Battery housing of a school robot, above its motors. Datum: centre of the cell holder, on the plane of the supports below; x to the left, y to the rear.
- Supports with M3 threads at (-30, -22), (-30, 3), (30, 18), (30, -7), (-15, 3), (15, -7).
- Cell holder 58 (x) × 63 × 16 mm, open side down. With the boards on top it weighs about 175 g. It must stay in when the robot is turned over, and come out by hand, without tools, for new cells.
- A circuit plate, 69 × 63, covers the holder with a gap of 3.2 mm.
- Battery leads leave at (-29, -23), 20 above the datum.
- Tyres turn beyond x = ±43.5, up to 18.5 above the datum.
- Load: 100 N down on the middle.
- 6,000 a year.

Nothing may touch the tyres, so the tray is 76 mm wide and leaves 5.5 mm each side. It is an ABS box with 2.3 mm walls.

The floor thickens to 3.8 mm at the six screws, enough to sink countersunk heads clear of the cells. Four stepped ribs carry the holder near its corners, 7.4 mm up, and centre it with 0.2 mm of play.

Two clips hold it down, each midway between two screws. They spring from the floor, so they are about 21 mm long and soft: 12 mm wide, 2.3 thick on average and bent by 0.7 mm, each pushes back with some 6 N. Over a 45 degree barb with friction that makes about 12 N to free each clip, a firm tug by hand against under 2 N of weight. The tips rise 3.0 mm above the holder, inside the gap.

Windows in the floor let the mould reach up and form the barbs without slides. Notches in the side walls let the leads out.

The part in CadQuery (millimetres):

```python
"""Tray."""

import cadquery as cq

KIT_HOLE = 3.2  # passes M3
DRAFT, FINE_DRAFT = 1, 0.6
COVER_X = 23  # plus INSERT_Z: from the middle of the robot to the outer screws
INSERT_Z = 7
TOP_INSERTS = (35, 20, -5)
TRAY_W, TRAY_L, TRAY_H, TRAY_WALL, TRAY_CORNER = 76, 69, 24.5, 2.3, 3.5
TRAY_Y = 2
NOTCH_Y, NOTCH_W, NOTCH_DEEP = 22.3, 8.4, 8
TRAY_PAD_D, TRAY_PAD_T, SINK_D = 9.5, 3.8, 6.72
LEDGE_Z, LEDGE_Y, LEDGE_T, GUIDE_TOP, GUIDE_PLAY = 7.4, 29, 1.4, 14, 0.2  # under the corners of the cell holder
CLIP_Y, CLIP_W, CLIP_T, CLIP_CATCH, CLIP_RISE = 7.5, 12, (2.6, 2), 0.7, 3  # thickness at root and tip
TRAY_POSTS = ((-15, 5), (15, -5))
HOLDER_W = 58
HOLDER_H = 16


def outline(points, y):
    """A closed section across the tray at y."""
    return cq.Workplane("XZ", origin=(0, y, 0)).polyline(points).close()


def panel(w, l, z, corner=0, at=(0, 0)):
    sketch = cq.Sketch().rect(w, l)
    if corner:
        sketch = sketch.vertices().fillet(corner)
    return cq.Workplane("XY", origin=(at[0], at[1], z)).placeSketch(sketch)


def tray_body():
    body = panel(TRAY_W, TRAY_L, TRAY_H, TRAY_CORNER).extrude(-TRAY_H, taper=DRAFT)
    return body.faces("<Z").edges().fillet(1.5)


def tray_screws():
    """Places of the six screws; y counts from the wheels' axle, which lies TRAY_Y in front of the datum."""
    return [(s * -(COVER_X + INSERT_Z), s * -x) for s in (1, -1) for x in TOP_INSERTS[1:]] + list(TRAY_POSTS)


def clip_prism(section, s):
    """A section across the tray's clip on side s, drawn out to the clip's width with its draft."""
    y = s * CLIP_Y - TRAY_Y
    prism = outline([(s * x, z) for x, z in section], y).extrude(CLIP_W, both=True)
    return prism.intersect(panel(2 * TRAY_W, CLIP_W, 0, at=(0, y)).extrude(2 * TRAY_H, taper=FINE_DRAFT))


def clip_face():
    """From the tray's underside up to the tip of the barb, whose 45 degree face lies on the holder's edge."""
    side, edge = HOLDER_W / 2, LEDGE_Z + HOLDER_H + 0.03
    return [(side + GUIDE_PLAY + 0.4, 0), (side + GUIDE_PLAY, edge - GUIDE_PLAY), (side - CLIP_CATCH, edge + CLIP_CATCH)]


def clip_window(s):
    """The room under the barb on side s, open through the floor."""
    face = clip_face()
    return clip_prism([*face, (face[-1][0] - 1.5, face[-1][1]), (face[-1][0] - 2, 0)], s)


holes, wall = [(x, y - TRAY_Y) for x, y in tray_screws()], TRAY_W / 2 - 1
part = tray_body().cut(
    panel(TRAY_W - 2 * TRAY_WALL, TRAY_L - 2 * TRAY_WALL, TRAY_H, TRAY_CORNER - TRAY_WALL)
    .extrude(TRAY_WALL - TRAY_H, taper=DRAFT)
)
for y in (NOTCH_Y, -NOTCH_Y):
    part = part.cut(panel(TRAY_W + 4, NOTCH_W, TRAY_H, at=(0, y)).extrude(-NOTCH_DEEP, taper=3))

# Stepped ribs carry the cell holder by its corners and centre it
step, guide = HOLDER_W / 2 - 2.5, HOLDER_W / 2 + GUIDE_PLAY
side = [
    (step - 0.2, 1),
    (step, LEDGE_Z),
    (guide, LEDGE_Z),
    (guide + 0.05, GUIDE_TOP - 2.5),
    (guide + 1.5, GUIDE_TOP),
    (wall, GUIDE_TOP),
    (wall, 1),
]
for y in (LEDGE_Y, -LEDGE_Y):
    for sx in (1, -1):
        rib = outline([(sx * x, z) for x, z in side], y).extrude(LEDGE_T, both=True)
        drafted = panel(2 * TRAY_W, LEDGE_T + 0.3, 1, at=(0, y)).extrude(TRAY_H, taper=FINE_DRAFT)
        part = part.union(rib.intersect(drafted))

# Two clips hold it down; each lets go at about 12 N, for a change of cells
root, neck, tip = clip_face()
top = LEDGE_Z + HOLDER_H + CLIP_RISE
clip = [
    root,
    neck,
    tip,
    (tip[0], tip[1] + 0.2),
    (root[0], top),
    (neck[0] + CLIP_T[1], top),
    (root[0] + CLIP_T[0], TRAY_WALL + 0.6),
    (root[0] + CLIP_T[0] + 0.6, TRAY_WALL),
    (root[0] + CLIP_T[0] + 0.6, 0),
]
for s in (1, -1):
    part = part.union(clip_prism(clip, s)).cut(clip_window(s))

pads = (
    cq.Workplane("XY", origin=(0, 0, TRAY_WALL))
    .pushPoints(holes)
    .circle(TRAY_PAD_D / 2)
    .extrude(TRAY_PAD_T - TRAY_WALL)
)
result = (
    part.union(pads)
    .copyWorkplane(cq.Workplane("XY", origin=(0, 0, TRAY_PAD_T)))
    .pushPoints(holes)
    .cskHole(KIT_HOLE, SINK_D, 90)
)
```
